A drone's battery hatch is pressed shut and opened by thumb; this sliding bolt holds its rear end. It runs in a hatch channel 8.6 mm wide and 6.3 mm high. Measured aft from the spring's seat and up from the channel floor, a spring of 4 mm outside and 3.2 mm inside diameter fills the first 18 mm, centred 3 mm up. It pushes aft with 2 N, or 4 N after 6 mm of travel. The thumb grip's stem, 4 mm wide, comes down from above between 23 and 29 mm and ends 1 mm above the floor. The keeper's roof starts at 44.9 mm, 5.7 mm up, and falls aft at 10°; its notch ends at 49 mm. A thumb may push with 15 N. Sixty a year, used in dust.

The bolt has three jobs: give way when the hatch is pressed down, pull the hatch tight, and stay put in flight. It is sintered flat from PA12, 8 mm wide and 6 mm high, which leaves 0.3 mm on each side in the channel.

The underside of the nose is a ramp 30° from upright. Against a 4 N spring it needs about 4 × tan 30° = 2.3 N of downward push, plus friction. The top of the nose falls at 10° to match the keeper, so the spring drives it in as a wedge and takes up play. Since tan 10° is 0.18, below the usual friction of nylon on nylon, lifting the hatch should not drive the bolt back. It reaches 2.1 mm under the roof.

A 2.8 mm peg centres the spring. The stem drops into a blind slot with 0.2 mm all round for glue.

The model, in build123d:

```python
"""Latch bolt. Its ramp lets the hatch be pressed shut; the spring then drives its wedge under the keeper, which pulls the hatch down.

It is drawn in its place in the drone: y is minus the distance aft of the nose tip. The spring's seat is at y = -266 and the channel's floor at z = 99.9.
"""

import math
from build123d import *

BOND = 0.2  # epoxy line
LEAD_IN = 0.4  # chamfer round the bolt's front end, at the spring
BOLT_STATIONS, BOLT_WIDTH, BOLT_Z = (284, 313), 8, (99.9, 105.9)
BOLT_RAMP = 30
BOLT_WEDGE = 10
WEDGE_STATION = 309
STEM_STATIONS, STEM_WIDTH = (289, 295), 4
SPRING_PEG = (2.8, 3)  # diameter and length
FORE = Vector(0, 1, 0)
ON_BASE = (Align.CENTER, Align.CENTER, Align.MIN)


def at(x, station, z):
    return Vector(x, -station, z)


def middle(pair):
    return (pair[0] + pair[1]) / 2


def about(centre, width):
    return centre - width / 2, centre + width / 2


def grown(pair, by):
    return pair[0] - by, pair[1] + by


def block(xs, stations, zs, mode=Mode.ADD):
    with Locations(at(middle(xs), middle(stations), middle(zs))):
        Box(abs(xs[1] - xs[0]), abs(stations[1] - stations[0]), abs(zs[1] - zs[0]), mode=mode)


def boss(d, start, way, length, mode=Mode.ADD):
    with Locations(Plane(start, z_dir=way)):
        Cylinder(d / 2, length, align=ON_BASE, mode=mode)


def wedge_z(station):
    return BOLT_Z[1] - (station - WEDGE_STATION) * math.tan(math.radians(BOLT_WEDGE))


(front, tip), (low, high) = BOLT_STATIONS, BOLT_Z
nose = wedge_z(tip) - 0.4
knee, knee_z = tip - (nose - middle(BOLT_Z)) * math.tan(math.radians(BOLT_RAMP)), middle(BOLT_Z)  # below it the bolt slopes at 45 degrees, as the hatch's rear end does
with BuildPart() as bolt:
    with BuildSketch(Plane.YZ):
        Polygon((-WEDGE_STATION, high), (-tip, wedge_z(tip)), (-tip, nose), (-knee, knee_z), (knee_z - low - knee, low),
                (-front, low), (-front, high), align=None)
    extrude(amount=BOLT_WIDTH / 2, both=True)
    chamfer(bolt.edges().group_by(Axis.Y)[-1], LEAD_IN)
    boss(SPRING_PEG[0], at(0, front, middle(BOLT_Z)), FORE, SPRING_PEG[1])
    block(about(0, STEM_WIDTH + 2 * BOND), grown(STEM_STATIONS, BOND), (low + 1, high), Mode.SUBTRACT)

result = bolt.part
```
